A delta robot swings three of these, one per motor, to drive the links that carry its platform. Taking the 16 mm output shaft of the motor's gearbox as datum, the elbow's axis is parallel to it at 397 mm. At the shaft the arm meets a hub flange of 56 mm diameter with six M5 threads on a 44 mm circle; at the elbow, two spacers enter from opposite sides with 9.97 mm spigots, each 3.5 mm long. A 5 mm setting pin passes 37.5 mm from the shaft, toward the elbow. The shaft can give up to 40 N m, and the links pull sideways with at most 55 N. Three are needed a year.

The two axes must be parallel and exactly 397 mm apart. A flat plate gives this most simply: the outline is laser-cut from 8 mm 6061-T6, then both bores, the pin's hole and the hub's holes are machined in one set-up.

The 16 mm bore centres the arm on its shaft, and the 10 mm bore takes both spigots with 1 mm between their ends. Six 5.5 mm holes match the hub, and a 5.03 mm hole takes the pin.

The width tapers from 74 mm round the shaft to 37 mm round the elbow, as the bending moment falls. The drive torque acts across this width and is easily carried. Sideways, the weakest section is at the pin's hole: 55 x 359 / 699 = 28 MPa.

That is safe, but 8 mm is the soft direction. The arm will flex there under load, which is the price of a plain plate.

The part in build123d (millimetres):

```python
"""Upper arm."""

import math
from build123d import *

M5_CLEAR = 5.5
LEAD_IN = 0.5
ARM_L = 397
ARM_T, ARM_ROOT_D, ARM_TIP_D, ELBOW_BORE = 8, 74, 37, 10
SHAFT_D = 16
HUB_PCD = 44
HUB_SCREWS = 6
ZERO_PIN_X = 37.5  # a 5 mm pin through arm and bracket holds the arm level while its home offset is taught
DOWEL_SLIP = 5.03
DOWEL_CHAMFER = 0.3


def turned(x, y, angle):
    c, s = math.cos(math.radians(angle)), math.sin(math.radians(angle))
    return x * c - y * s, x * s + y * c


def circle_of(d, count, start=0):
    return [turned(d / 2, 0, start + 360 * k / count) for k in range(count)]


ARM_TAPER = math.degrees(math.asin((ARM_ROOT_D - ARM_TIP_D) / 2 / ARM_L))
HUB_HOLES = circle_of(HUB_PCD, HUB_SCREWS, 30)

(rx, ry), (tx, ty) = (turned(0, d / 2, -ARM_TAPER) for d in (ARM_ROOT_D, ARM_TIP_D))
with BuildPart() as arm:
    with BuildSketch():
        with BuildLine():
            ThreePointArc((rx, ry), (-ARM_ROOT_D / 2, 0), (rx, -ry))
            Line((rx, -ry), (ARM_L + tx, -ty))
            ThreePointArc((ARM_L + tx, -ty), (ARM_L + ARM_TIP_D / 2, 0), (ARM_L + tx, ty))
            Line((ARM_L + tx, ty), (rx, ry))
        make_face()
    extrude(amount=ARM_T)
    for x, d in ((0, SHAFT_D), (ARM_L, ELBOW_BORE)):
        with Locations((x, 0, ARM_T)):
            CounterSinkHole(d / 2, d / 2 + LEAD_IN, counter_sink_angle=90)
    with Locations(*HUB_HOLES):
        Hole(M5_CLEAR / 2)
    with Locations((ZERO_PIN_X, 0, ARM_T)):
        CounterSinkHole(DOWEL_SLIP / 2, DOWEL_SLIP / 2 + DOWEL_CHAMFER, counter_sink_angle=90)

result = arm.part
```
